In a gas range the oven's thermostat is behind the control panel, but the oven burner is fed from behind the oven, low down. A gas line must join them. Both ends enter ports for 8 mm tube with compression nuts, 15.9 mm deep, and the nuts must slide back for service. The thermostat's port faces the rear. Its partner also faces the rear, 613.8 mm further back and 540 mm lower, on the same vertical centre plane. Two crossbeams above have their lower edges 9 mm over the thermostat's axis. Insulation lies 102 mm under it. Behind the oven, a shield's outer face is 9.4 mm forward of the lower port's face, and the range's rear panel is 135 mm behind that face. A flue begins 40 mm to one side. The line carries up to 4.7 kW of natural gas at 1.0 kPa in air up to about 90 °C. Output is 20,000 ranges a year.

The two ports face the same way, so the line must go past the lower one and turn back. I keep it in the centre plane with two right-angle bends: back over the oven, down behind it, then forward into the port. The top run stays at the thermostat's height, 5 mm under the crossbeams.

The upright run is 55 mm behind the lower port's face. With a 28 mm bend, this leaves 27 mm of straight tube outside the port, so the nut can slide back. It also keeps the tube about 60 mm from the hot shield and 76 mm from the rear panel. The flue is 36 mm to the side.

Aluminium 3003-H14 with a 1 mm wall bends cleanly at 3.5 diameters and needs no coating. The 6 mm bore costs about 60 Pa over 1.3 m at 4.7 kW, 6 per cent of the pressure. A 4 mm bore would lose at least five times as much.

The part in FreeCAD (millimetres):

```python
"""Oven tube, drawn in its place in the range.

x = 0 on the centre plane, y = 0 on the range's front and growing to the rear, z = 0 on the floor.
The thermostat's port face is at y = 70.8, z = 858; the lower port's face is at y = 684.6, z = 318.
"""

import math

import FreeCAD as App
import Part
from FreeCAD import Vector

THIN = 0.6
SHEET = 0.8
BACK_Y = 650
KNOB_Z = 858
VALVE_L = 70
TUBE_D, TUBE_WALL, TUBE_BEND, TUBE_IN = 8, 1, 28, 15.9
FIRE_Z = 318
HOLDER_L = 34
OUTLET_Y = SHEET + VALVE_L
HOLDER_Y = BACK_Y + THIN
OVEN_TUBE_PATH = [
    Vector(0, OUTLET_Y - TUBE_IN, KNOB_Z),
    Vector(0, BACK_Y + 90, KNOB_Z),
    Vector(0, BACK_Y + 90, FIRE_Z),
    Vector(0, HOLDER_Y + HOLDER_L - TUBE_IN, FIRE_Z),
]
radius = TUBE_BEND
d = TUBE_D
wall = TUBE_WALL

start, top, bottom, end = OVEN_TUBE_PATH

# ends and middle of each bend
inset = radius * (1 - math.sqrt(0.5))
top_in = top + Vector(0, -radius, 0)
top_mid = top + Vector(0, -inset, -inset)
top_out = top + Vector(0, 0, -radius)
bottom_in = bottom + Vector(0, 0, radius)
bottom_mid = bottom + Vector(0, -inset, inset)
bottom_out = bottom + Vector(0, -radius, 0)

path = Part.Wire([
    Part.LineSegment(start, top_in).toShape(),
    Part.Arc(top_in, top_mid, top_out).toShape(),
    Part.LineSegment(top_out, bottom_in).toShape(),
    Part.Arc(bottom_in, bottom_mid, bottom_out).toShape(),
    Part.LineSegment(bottom_out, end).toShape(),
])

outer = Part.Wire([Part.makeCircle(d / 2, start, Vector(0, 1, 0))])
inner = Part.Wire([Part.makeCircle(d / 2 - wall, start, Vector(0, 1, 0))])

result = path.makePipeShell([outer], True, False).cut(path.makePipeShell([inner], True, False))
Part.show(result)
```
